- Holds the lower part of a street sweeper's tail to an upright lifting column.
- Datum: the column's flat back face, and a level z = 0; y runs backward.
- Column: 76 mm wide, with two M8 threads one above the other, at z = 22 and 46.
- Tail: a steel frame whose front face is at y = 101 at z = 0 and leans forward by 10.4° as it rises. An M5 screw comes in from behind, square to the frame, 26 mm down its slope from z = 0.
- On the left stay, a latch plate is welded underneath, at z = -5, from y = 5 to 65.
- Load: 150 N vertically at the tail frame, over bumps.
- Spray and salt. 400 a year.

Two upright faces about 100 mm apart, with a level seat for a latch between them, call for a bar with two bends. I use S235 flat bar, 40 x 5 mm, cut to length, drilled and bent. Black paint keeps off spray and salt; it goes on after the left stay's latch plate is welded, and the M5 thread is kept clear of it. One leg rises against the column, the middle runs back level with its underside at z = -5, and the last leg goes down along the tail frame at its 10.4° slope.

The front leg has two 9 mm holes for the M8 screws; two, one above the other, keep the stay from tipping. The rear leg is tapped M5, so the tail can be screwed on from outside with no nut to hold.

The load comes in at the M5 screw, where the frame's face is at y = 106. Bending is greatest at the lower M8 hole: 150 N x 103 mm = 15.5 N m. There 31 mm of the width is left, which gives 120 MPa, about half of what S235 bears.

The model, in FreeCAD:

```python
"""Tail stay. From a column's back to the tail frame. x runs back, as y does in the brief; the column's back is at x = 1982, and the brief's z = 0 is at z = 560."""

import math
import FreeCAD as App
import Part
from FreeCAD import Vector

SIDES = (1, -1)  # left, right
CLEAR = {3: 3.4, 4: 4.5, 5: 5.5, 6: 6.6, 8: 9, 10: 11, 12: 13}  # clearance holes by thread


def sin(angle):
    return math.sin(math.radians(angle))


def cos(angle):
    return math.cos(math.radians(angle))


def tan(angle):
    return math.tan(math.radians(angle))


def bore(part, d, places, depth):
    """Holes in a part, each from a point and against the way it faces."""
    return part.cut([Part.makeCylinder(d / 2, depth, point, way * -1) for point, way in places])


WALL = 4
LATTICE = 5  # steel frames behind the panels, one M5 diameter thick
X = Vector(1, 0, 0)
Y = Vector(0, 1, 0)


def folded(corners, thickness, width):
    """Folded sheet by the (x, z) corners of its middle line; the inside radius is one thickness."""
    points = [Vector(x, -width / 2, z) for x, z in corners]
    ways = [(q - p).normalize() for p, q in zip(points, points[1:])]
    normals = [way.cross(Y) for way in ways]
    radius = thickness * 1.5
    sides, ends = [], []
    for s in SIDES:
        off = s * thickness / 2
        start = at = points[0] + normals[0] * off
        edges = []
        for i in range(1, len(points) - 1):
            p, a, b = points[i], ways[i - 1], ways[i]
            half = a.getAngle(b) / 2
            setback = radius * math.tan(half)
            inward = (b - a).normalize()
            first = p - a * setback + normals[i - 1] * off
            middle = p + inward * (radius / math.cos(half) - radius) + (normals[i - 1] + normals[i]).normalize() * off
            last = p + b * setback + normals[i] * off
            edges += [Part.makeLine(at, first), Part.Arc(first, middle, last).toShape()]
            at = last
        end = points[-1] + normals[-1] * off
        edges.append(Part.makeLine(at, end))
        sides.append(edges)
        ends.append((start, end))
    head, foot = [Part.makeLine(p, q) for p, q in zip(*ends)]
    rim = Part.Wire(sides[0] + [foot] + sides[1][::-1] + [head])
    return Part.Face(rim).extrude(Y * width)


TAIL_Y, TAIL_LEAN = 2195, 10.4  # where its plane would meet the floor
REAR_END = 1896
BRACKET_X = 358
BRACKET_DROP = 26


def tail_y(z):
    """The tail frame's front face."""
    return TAIL_Y - z * tan(TAIL_LEAN) - (WALL + LATTICE) / cos(TAIL_LEAN)


def tail_leg(frame):
    """The corner and the end of a bracket's leg that lies on the tail frame, from a point on that frame downward."""
    t, down = LATTICE, Vector(sin(TAIL_LEAN), 0, -cos(TAIL_LEAN))
    corner = frame + Vector(t / 2 * (tan(TAIL_LEAN) - 1 / cos(TAIL_LEAN)), 0, -t / 2)
    return [(p.x, p.z) for p in (corner, corner + down * (BRACKET_DROP + 14))]


def tail_leg_hole(frame):
    return frame + Vector(sin(TAIL_LEAN), 0, -cos(TAIL_LEAN)) * BRACKET_DROP, Vector(cos(TAIL_LEAN), 0, sin(TAIL_LEAN))


TAIL_STAY_Z = 560
BRACKET_BAR = 40
REAR_PLATE_T = 10
COLUMN = 76
COLUMN_AT = (BRACKET_X, REAR_END + REAR_PLATE_T + COLUMN / 2)
STAY_SCREWS = (TAIL_STAY_Z + 22, TAIL_STAY_Z + 46)


def tail_stay_corners():
    back, leg = COLUMN_AT[1] + (COLUMN + LATTICE) / 2, tail_leg(Vector(tail_y(TAIL_STAY_Z), 0, TAIL_STAY_Z))
    return [(back, STAY_SCREWS[1] + 14), (back, leg[0][1]), *leg]


stay = folded(tail_stay_corners(), LATTICE, BRACKET_BAR)
stay = bore(stay, 5, [tail_leg_hole(Vector(tail_y(TAIL_STAY_Z), 0, TAIL_STAY_Z))], LATTICE + 1)
stay = bore(stay, CLEAR[8], [(Vector(COLUMN_AT[1] + COLUMN / 2 + LATTICE, 0, z), X) for z in STAY_SCREWS], LATTICE + 1)

result = stay
Part.show(result)
```
